- The socket receives a 1.5 kg camera on the front of a sewer crawler. z = 0 is its mouth, z inward, y up.
- Camera spigot: 23 mm to z = 4.5, then 21 mm, 18.5 mm long in all. Its pockets for three 4 mm balls lie at z = 8.9, at 30, 150 and 270 degrees.
- Locked balls sit with their centres at a radius of 12 mm; they must not fall out when the camera is off.
- Locating pins enter 3.5 mm bushes at (±7, 14.5) and (0, -18).
- Contact insert behind: its nose is 14.4 mm with a flat 6.2 mm below centre, whose corners are rounded by 2.2 mm, from z = 18.5 to 20; there its 16 mm body starts. It must be held in and kept from turning.
- A locking ring turns round the socket from z = 6.8 to 19.9, bored 28.1 mm, and 25.7 mm behind z = 11.9. Its grease must stay in.
- Housing: 31.9 mm bore from z = 3 to 20; four M3 at ±12.9, ±12.9; a recess 3 mm deep and 36.2 mm wide, which is a 44.2 mm circle cut off at x = ±18.1 and y = 17.6, with corners of 4.1 mm.
- 80 N of pull; sewage; 200 a year.

Most of this piece is round, so sleeve and bore are turned from 6061. The bushes' holes, the insert's opening and the ball seats are then milled. Hard anodising protects it.

The flange is 3 mm thick and fills the recess. Behind it a 31.8 mm collar carries an O-ring, which closes the ring's greased room toward the flange. The sleeve is 28 mm where the balls lie and 25.6 mm behind, with 0.1 mm of play for the ring.

Each ball lies in a spherical seat of 4.1 mm whose mouth narrows to 3.6 mm, so it can't drop into the bore. Locked, it still stands 0.5 mm into the 21 mm bore and holds the spigot. The seat thins to 0.4 mm at its rim, the most delicate spot of the piece.

A floor 1.4 mm thick holds the insert in. Its opening repeats the insert's flat, and so sets the contacts square to the locating pins.

The part in FreeCAD (millimetres):

```python
"""Camera socket. z runs into the nose, y is up. Its floor holds the contact insert in, and clocks it to the pin bushes."""

import math
import FreeCAD as App
import Part
from FreeCAD import Vector

CLEARANCE = {2: 2.4, 2.5: 2.9, 3: 3.4, 4: 4.5, 6: 6.6}
SMALL_HEAD = 2.1  # countersink over thread diameter: ISO 7046 and ISO 14581
LEAD = 0.4
GROOVE_WIDE = 2
GROOVE_DEEP = 1.15
SOCKET_BORE, SOCKET_T, SOCKET_HALF, SOCKET_TOP, SOCKET_R = 23, 3, 18, 17.5, 22
SOCKET_PCD = 36.5
SOCKET_SCREWS = [(a * SOCKET_PCD / math.sqrt(8), b * SOCKET_PCD / math.sqrt(8)) for a in (-1, 1) for b in (-1, 1)]
SLEEVE_GAP, COLLAR_END, COLLAR_SEAL, SLEEVE_STEP, SLEEVE_SMALL = 0.1, 6.6, 4.8, 11.8, 25.6  # the collar's O-ring closes the lock's greased room
SOCKET_PINS = [(-7, 14.5), (7, 14.5), (0, -18)]
SOCKET_BUSH_D = 3.5
SOCKET_L = 20
SLEEVE_D = 28
BALL_D = 4
BALL_X = 8.9
BALL_R = 12
SOCKET_THROAT, SOCKET_STEP = 21, 5.5  # the bore narrows ahead of the balls
BALL_ANGLES, BALL_HOLE, BALL_MOUTH, BALL_SEAT_R = (30, 150, 270), BALL_D + 0.1, BALL_D - 0.4, BALL_R - 0.1  # a locked ball stands 0.2 clear of its seat
INSERT_D = 16
INSERT_NOSE_D = 14.4
INSERT_NOSE_L = 1.5
INSERT_FLAT = 6.2
RING_ROOM = 31.9


def polar(r, degrees):
    return r * math.cos(math.radians(degrees)), r * math.sin(math.radians(degrees))


def upright(shape):
    """The edges of a flat plate that run through its thickness."""
    return [e for e in shape.Edges if e.BoundBox.ZLength > 0.5]


def turned(*steps):
    """The solid of revolution about z, from (diameter, z)."""
    points = [Vector(d / 2, 0, z) for d, z in steps]
    face = Part.Face(Part.makePolygon(points + points[:1]))
    return face.revolve(Vector(0, 0, 0), Vector(0, 0, 1), 360)


def holes(places, steps):
    """A stepped hole (diameter, depth) at each place, going up from z = 0."""
    tool = turned((0, 0), *steps, (0, steps[-1][1]))
    return [tool.translated(Vector(x, y, 0)) for x, y in places]


def plain(d, deep, start=0):
    return [(d, start), (d, deep)]


def sunk(m, deep, head):
    return [(head * m, 0), (CLEARANCE[m], (head * m - CLEARANCE[m]) / 2), (CLEARANCE[m], deep)]


def insert_nose(start, end, grow=0):
    nose = Part.makeCylinder(INSERT_NOSE_D / 2 + grow, end - start, Vector(0, 0, start))
    nose = nose.common(Part.makeBox(2 * INSERT_D, INSERT_D + INSERT_FLAT + grow, end - start,
                                    Vector(-INSERT_D, -INSERT_FLAT - grow, start)))
    return nose.makeFillet(2.2 + grow, [e for e in upright(nose) if e.CenterOfMass.y < -1])


def socket_plate():
    plate = Part.makeCylinder(SOCKET_R, SOCKET_T)
    plate = plate.common(Part.makeBox(2 * SOCKET_HALF, 2 * SOCKET_R + SOCKET_TOP, SOCKET_T,
                                      Vector(-SOCKET_HALF, -2 * SOCKET_R, 0)))
    return plate.makeFillet(4, upright(plate))


def key_groove(r, deep, start, end):
    return (2 * r, start), (2 * (r - deep), start), (2 * (r - deep), end), (2 * r, end)


def ball_nest():
    """A spherical seat keeps each ball from falling in; it is 0.4 thick at its rim and 1.4 at its root."""
    r = BALL_HOLE / 2
    rim_angle = -math.degrees(math.acos(BALL_MOUTH / BALL_HOLE))
    rim, middle = [Vector(x, 0, z) for x, z in (polar(r, rim_angle), polar(r, rim_angle / 2))]
    side = Vector(r, 0, 0)
    lines = Part.makePolygon([side, Vector(r, 0, BALL_D), Vector(0, 0, BALL_D), Vector(0, 0, -BALL_D),
                              Vector(rim.x, 0, -BALL_D), rim])
    arc = Part.Arc(rim, middle, side).toShape()
    return Part.Face(Part.Wire(lines.Edges + [arc])).revolve(Vector(0, 0, 0), Vector(0, 0, 1), 360)


SOCKET_FLOOR = SOCKET_L - INSERT_NOSE_L

collar, end = RING_ROOM - 0.1, SOCKET_L - SLEEVE_GAP
sleeve = turned((0, SOCKET_T), (collar, SOCKET_T), *key_groove(collar / 2, GROOVE_DEEP - 0.05, COLLAR_SEAL - GROOVE_WIDE / 2, COLLAR_SEAL + GROOVE_WIDE / 2), (collar, COLLAR_END),
                (SLEEVE_D, COLLAR_END), (SLEEVE_D, SLEEVE_STEP), (SLEEVE_SMALL, SLEEVE_STEP), (SLEEVE_SMALL, end - LEAD), (SLEEVE_SMALL - 2 * LEAD, end), (0, end))
socket = socket_plate().fuse(sleeve).removeSplitter()

cutters = holes([(0, 0)], [(SOCKET_BORE + 2, 0), (SOCKET_BORE, 1), (SOCKET_BORE, SOCKET_STEP - 1), (SOCKET_THROAT, SOCKET_STEP), (SOCKET_THROAT, SOCKET_FLOOR)])
cutters.append(insert_nose(SOCKET_FLOOR, end, 0.04))
cutters += holes(SOCKET_SCREWS, sunk(3, SOCKET_T, SMALL_HEAD))
cutters += holes(SOCKET_PINS, plain(SOCKET_BUSH_D, SOCKET_T + 0.2))
nest = ball_nest()
for angle in BALL_ANGLES:
    outward = App.Rotation(Vector(0, 0, 1), Vector(*polar(1, angle), 0))
    place = App.Placement(Vector(*polar(BALL_SEAT_R, angle), BALL_X), outward)
    cutters.append(nest.transformed(place.toMatrix()))
for cutter in cutters:
    socket = socket.cut(cutter)

result = socket.removeSplitter()
Part.show(result)
```
